A toy robot's face has two round eyes. This part is the frame of one eye and holds everything else on it.

Measured backward from its front face, on the eye's axis:
- A domed pupil, 15 mm in diameter with a 1.9 mm straight skirt, sits with its back at 3.8 mm. It is pressed in once and must not come out.
- A hexagonal pin from behind carries the eye. It is 4.5 mm long and 4.56 mm over its rounded corners, and its shoulder is at 11.4 mm.
- An eyelid plugs in from the front by a square peg, 2.7 mm over its rounded corners and 3 mm long, 13.5 mm above the axis, with its shoulder at 2.5 mm. Only the corners bear, and they crush.
- The lid's hollow is round, 22.6 mm wide at the back and slightly narrower in front, centred 5 mm above the axis. The lid covers only what lies more than 7.5 mm above the axis, and the frame must fit inside it there.

200,000 a year.

Three push fits meet in one visible part, so I mould it in ABS: a ring of 23.3 mm diameter and 5.5 mm depth, with a boss behind and an ear on top.

The front is dished by 1.8 mm down to the pupil's seat. The seat is a ten-sided hole whose flats are 14.7 mm apart. They crush on the pupil, and the corners give the material room. This fit is made once, so it can be tight.

The 7.5 mm boss reaches back to the pin's shoulder at 11.4 mm. Its 4.5 mm hole is parallel where the pin grips and then widens toward the front.

The ear is 3 mm thick with a 2.5 mm hole for the eyelid. Its top is 15.9 mm above the axis, just inside the lid's hollow at about 16.1 mm.

The ring is hollowed from the back, so that no thick section sinks on the face. The mould parts at the ring's back.

The part in CadQuery (millimetres):

```python
"""Eye ring. Z points the way the eye looks."""

import math
import cadquery as cq


def polar(radius, angle):
    return radius * math.cos(math.radians(angle)), radius * math.sin(math.radians(angle))


DRAFT = 1
HOLE = 4.5
BAR_W = 7.5
FAST_CRUSH = 0.2  # across the ribs of a push fit that is made once
PEG_LAND = 2.8  # the length of a peg that grips and has no draft
EYE_D = 23.3
EYE_T = 5.5
PUPIL_D = 15
PUPIL_SEAT = 3.8
EYE_BOSS_L = 11.4
EYE_EAR = 13.5
EAR_D = 4.8
EAR_T = 3
LID_PEG_D = 2.5


def turned(profile):
    """A profile (radius, z) revolved about Z."""
    return cq.Workplane("XZ").polyline(profile).close().revolve(360, (0, 0, 0), (0, 1, 0))


def post(d, z0, z1, lean=DRAFT):
    """A round boss or hole from z0 to z1, which narrows by the draft."""
    return turned([(0, z0), (d / 2, z0), (d / 2 - abs(z1 - z0) * math.tan(math.radians(lean)), z1), (0, z1)])


def bore(d, z0, z1, lead=0.3, lean=0):
    """A pin hole without draft from z0 to z1, with a lead-in at z0; a deep one may lean in past the seat of its pin."""
    way, seat = math.copysign(1, z1 - z0), PEG_LAND
    wall = [(d / 2, z0 + way * seat), (d / 2 - (abs(z1 - z0) - seat) * math.tan(math.radians(lean)), z1)] if lean else [(d / 2, z1)]
    return turned([(0, z0), (d / 2 + lead, z0), (d / 2, z0 + way * lead), *wall, (0, z1)])


def ribbed_bore(d, z0, z1, ribs, crush, lead=0.3):
    """A polygon hole for a round peg, with a lead-in at z0: its flats are crush ribs, and its corners give them room."""
    corner = (d - crush) / 2 / math.cos(math.pi / ribs)
    return (
        cq.Workplane("XY", origin=(0, 0, z0))
        .polyline([polar(corner, 360 * (k + 0.5) / ribs) for k in range(ribs)])
        .close()
        .extrude(z1 - z0)
        .edges("|Z")
        .fillet(d / 5)
        .union(post(d + 2 * lead, z0, z0 + math.copysign(lead + crush, z1 - z0), 45))
    )


r, pupil = EYE_D / 2, PUPIL_D / 2

ring = (
    turned([(r, -EYE_T), (r - 0.1, 0), (r - 1.3, 0), (pupil + 0.4, -1.8), (0, -1.8), (0, -EYE_T),
            (pupil + 1.2, -EYE_T), (pupil + 1.25, -3.2), (r - 1.45, -2), (r - 1.35, -EYE_T)])
    .faces(">Z")
    .edges(cq.selectors.RadiusNthSelector(-1))
    .fillet(0.5)
)

ear_outline = (
    cq.Sketch()
    .polygon([(-EAR_D / 2, r - 1), (EAR_D / 2, r - 1), (EAR_D / 2, EYE_EAR + EAR_D / 2),
              (-EAR_D / 2, EYE_EAR + EAR_D / 2), (-EAR_D / 2, r - 1)])
    .vertices(">Y")
    .fillet(EAR_D / 2 - 0.1)
    .reset()
)
ear = cq.Workplane("XY", origin=(0, 0, -EYE_T)).placeSketch(ear_outline).extrude(EAR_T, taper=DRAFT)

result = (
    ring
    .cut(ribbed_bore(PUPIL_D, -1.8, -PUPIL_SEAT, ribs=10, crush=1.5 * FAST_CRUSH))
    .union(post(BAR_W, -EYE_T, -EYE_BOSS_L))
    .cut(bore(HOLE, -EYE_BOSS_L, -PUPIL_SEAT, lean=-DRAFT))
    .union(ear)
    .cut(bore(LID_PEG_D, EAR_T - EYE_T, -EYE_T).translate((0, EYE_EAR, 0)))
)
```
